- Closes the 4 mm seam round a robot's elbow joint against dust and splashes, IP54.
- Datum: the forearm's machined face, z = 0. The elbow's face lies opposite at z = 4. Both are flat rings, Ø113 to 128.
- Inside the seam, and fixed to the elbow, is the gear's round steel casing, Ø110.
- The forearm turns ±115° at up to 120°/s.
- The outside should end flush with the links at Ø128.
- Drag must stay small, since the robot senses contact from its motor current.
- It goes on before the forearm does, and must come off without tools. 300 a year.

A seam that turns slowly and must drag little suits a light face lip. Ring and lip are one piece of compression-moulded nitrile, which stands the grease and needs only a small round mould.

The body is 2 mm thick and lies against the elbow's face. Its bore is 108.6 mm, so it is stretched 1.4 mm onto the 110 mm casing and holds there without glue or screws. A hand can pull it off again.

The lip crosses the remaining 2 mm and leans outward, so splashes press it onto the forearm's face. On the fitted ring its tip runs between 124 and 126 mm, and it is moulded 0.3 mm too long, which gives it its light pressure. With grease it rubs at only π × 0.125 m × 120/360 per second = 0.13 m/s.

The stretch widens the outside too, by about 1.3 mm. A ring moulded at the links' Ø128 would grow to Ø129.3 and stand 0.6 mm proud of them all round, and its lip would run between 125.3 and 127.3 mm, close to the edge of the forearm's face. So outside and lip are moulded 1.3 mm smaller in diameter, the outside at 126.7 mm and the lip's tip between 122.7 and 124.7 mm, and the fitted ring ends flush at Ø128.

CAD program (FreeCAD, mm):

```python
"""Seam ring 25."""

import FreeCAD as App
import Part
from FreeCAD import Vector

GEAR_D = 110
SEAM_W, SEAL_LIP, LIP_PRESS, RING_STRETCH = 4, 2, 0.3, 1.4  # each joint is shut by a rubber lip on a machined face
RING_SPREAD = 1.3  # what the stretch adds to the diameter of this ring's outside and lip
BARREL_R = 64


def chamfered(profile):
    """Corners, in the XZ plane, of a closed profile of (diameter, z) or (diameter, z, chamfer)."""
    corners, out = [Vector(p[0] / 2, 0, p[1]) for p in profile], []
    for i, (p, here) in enumerate(zip(profile, corners)):
        sides = (corners[i - 1], corners[(i + 1) % len(corners)])
        out += [here + (side - here).normalize() * p[2] for side in sides] if len(p) > 2 else [here]
    return out


def half_section(profile):
    """The face that is revolved about z."""
    points = chamfered(profile)
    return Part.Face(Part.makePolygon(points + points[:1]))


def revolved(profile):
    return half_section(profile).revolve(Vector(0, 0, 0), Vector(0, 0, 1), 360)


def lip_ring_profile(seat, d, height):
    """A rubber ring that is stretched onto its seat. Its lip leans outward and runs, greased, on a face at z = 0."""
    bore = seat - RING_STRETCH
    return [(bore, SEAL_LIP), (d - 7.4, SEAL_LIP), (d - 4, -LIP_PRESS), (d - 2, -LIP_PRESS), (d - 2, LIP_PRESS), (d - 4.4, SEAL_LIP), (d, SEAL_LIP, 0.4), (d, height, 0.4), (bore, height)]


def seam_ring_profile():
    """Sits round a pitch joint's gear, backed by the housing link, and seals on the other link. Once stretched, it ends flush with both."""
    return lip_ring_profile(GEAR_D, 2 * BARREL_R - RING_SPREAD, SEAM_W)


def make_seam_ring_25():
    return revolved(seam_ring_profile())


result = make_seam_ring_25()
Part.show(result)
```
